- Side plate of the inner link in a small drive chain. Two of them, 4.78 mm apart, hold two bushes and guide the chain along the sprocket's teeth.
- Bushes: 5.08 mm outside diameter. They must end up 9.525 mm apart and must never turn in the plate.
- Fitting the bushes and any heat treatment together lengthen a plate by about 0.02 mm between its holes.
- The next link's plate lies in the same plane. Its nearest bush comes as close as 9.42 mm to this plate's own, and the two plates must not touch in a straight chain.
- Pull along the plate: up to 1,075 N in work, repeated at every start. It must not break below 3,950 N.
- Runs outdoors with occasional oil.
- 32 million a year, for a cheap product.

The section beside the hole decides this plate. With 8.5 mm of height, a 5.02 mm hole and 1.25 mm of thickness, about 4.3 mm² is left. That gives 250 MPa at 1,075 N and about 915 MPa at 3,950 N. Unhardened C45 would part near 2.7 kN, so the plate is C45 hardened to about 45 HRC.

The hole is 0.06 mm smaller than the bush, which grips it against turning. Centres are made at 9.505 mm, and the expected stretch brings them to 9.525. Two eyes of 8.5 mm leave 0.9 mm between neighbours at their closest.

The flanks are drawn in to a 6.1 mm waist, still well above the section at the hole, so this only saves weight. At 32 million a year the plate is pierced and blanked from coil, and its holes are shaved to size. That suits one thickness and an outline of tangent arcs. Tumbling rounds the edges to about 0.2 mm.

The part in FreeCAD (millimetres):

```python
"""Inner plate."""

import FreeCAD as App
import Part
from FreeCAD import Vector

PITCH = 9.525
BUSH_D = 5.08
PLATE_T = 1.25
INNER_H, INNER_WAIST = 8.5, 6.1
EDGE_R = 0.2  # die roll and tumbling
BUSH_HOLE = BUSH_D - 0.06
STRETCH = 0.02
INNER_CENTRES = PITCH - STRETCH
pitch = INNER_CENTRES
height = INNER_H
waist = INNER_WAIST
hole_d = BUSH_HOLE

eye_r = height / 2
flank_r = ((pitch / 2) ** 2 + (waist / 2) ** 2 - eye_r**2) / (height - waist)
# the eye and flank arcs meet on the line between their centres
x = pitch / 2 * flank_r / (eye_r + flank_r)
y = (waist / 2 + flank_r) * eye_r / (eye_r + flank_r)

z = -PLATE_T / 2
top_left = Vector(-x, y, z)
top_right = Vector(x, y, z)
bottom_right = Vector(x, -y, z)
bottom_left = Vector(-x, -y, z)
outline = Part.Wire([
    Part.Arc(top_left, Vector(0, waist / 2, z), top_right).toShape(),
    Part.Arc(top_right, Vector(pitch / 2 + eye_r, 0, z), bottom_right).toShape(),
    Part.Arc(bottom_right, Vector(0, -waist / 2, z), bottom_left).toShape(),
    Part.Arc(bottom_left, Vector(-pitch / 2 - eye_r, 0, z), top_left).toShape(),
])
plate = Part.Face(outline).extrude(Vector(0, 0, PLATE_T))

rims = [e for e in plate.Edges if abs(e.Vertexes[0].Z - e.Vertexes[-1].Z) < 1e-6]
plate = plate.makeFillet(EDGE_R, rims)

for cx in (-pitch / 2, pitch / 2):
    plate = plate.cut(Part.makeCylinder(hole_d / 2, PLATE_T + 2, Vector(cx, 0, z - 1)))

result = plate
Part.show(result)
```
